A show figure's forearm changes its length by 60 mm; the sliding member between forearm and wrist is wanted, six a year. All distances run back from the wrist's ball centre, with the arm at full length.

The ball's steel stud has a 12.7 mm collar from 18 to 43 mm, then a 14 mm M8 end: 2.5 mm of relief, 6.4 mm in diameter, and 11.5 mm of thread. The forearm's guide has a 19.45 mm bore from 120 to 222 mm. In it, at 128 mm, a 19 × 2.5 O-ring sits in a groove of 23 mm diameter; about 20% squeeze gives the drag that holds the arm's length. A slot in the guide, 7.4 mm wide, has its round ends centred at 154 and 214 mm and must limit the stroke at both ends. The hand may be pulled sideways with 100 N, 58 mm beyond the ball.

The O-ring fixes the diameter: at 19.05 mm, a standard bar size, the groove leaves 1.98 mm for the 2.5 mm ring, a squeeze of 21%. Drawn 6061 bar can stay as it is outside, and anodising gives the ring a hard surface.

The length is 144 mm: 42 mm stays in the guide at full reach, 60 mm is stroke, and 42 mm still shows when the arm is short. At the guide's mouth the pull gives 100 N × 178 mm = 17.8 N m, only 26 MPa in the solid bar.

The front end is bored to 13 mm, 25 mm deep, so that it covers the stud's collar and lets it seat on the bottom, ahead of the M8 thread. Near the back, 154 mm from the ball, an M4 thread crosses the bar. A screw there runs in the guide's slot and ends the stroke both ways.

CAD program (FreeCAD, mm):

```python
"""Rod, along z, with the arm at full length. The origin is on the elbow's axis and the wrist's ball centre at z = -326: a distance d from the ball lies at z = d - 326."""

import FreeCAD as App
import Part
from FreeCAD import Vector

WRIST_L = 326
STUD_COLLAR, STUD_THREAD = (18, 43), 14
ROD_D, ROD_BORE, ROD_BACK, ROD_PIN = 19.05, 13, 164, 172
FAR = 500


def barrel(d, z0, z1, c=0.5):
    """A diameter with both ends chamfered."""
    body = Part.makeCylinder(d / 2, z1 - z0, Vector(0, 0, z0))
    rims = [e for e in body.Edges if isinstance(e.Curve, Part.Circle)]
    return body.makeChamfer(c, rims)


STUD_HOLE = STUD_THREAD + 3  # tapped depth
STUD_DRILL = (6.8, STUD_HOLE + 4)


def stud_hole(mouth, way):
    """The M8 hole for a ball stud."""
    base, direction = Vector(0, 0, mouth), Vector(0, 0, way)
    thread = Part.makeCylinder(8 / 2, STUD_HOLE, base, direction)
    drill = Part.makeCylinder(STUD_DRILL[0] / 2, STUD_DRILL[1], base, direction)
    return thread.fuse(drill)


ROD_END, ROD_SEAT = STUD_COLLAR[0] - WRIST_L, STUD_COLLAR[1] - WRIST_L

rod = barrel(ROD_D, ROD_END, -ROD_BACK, 0.8)
rod = rod.cut(Part.makeCylinder(ROD_BORE / 2, ROD_SEAT - ROD_END, Vector(0, 0, ROD_END)))
rod = rod.cut(stud_hole(ROD_SEAT, 1))
rod = rod.cut(Part.makeCylinder(4 / 2, 2 * FAR, Vector(0, -FAR, -ROD_PIN), Vector(0, 1, 0)))

result = rod.removeSplitter()
Part.show(result)
```
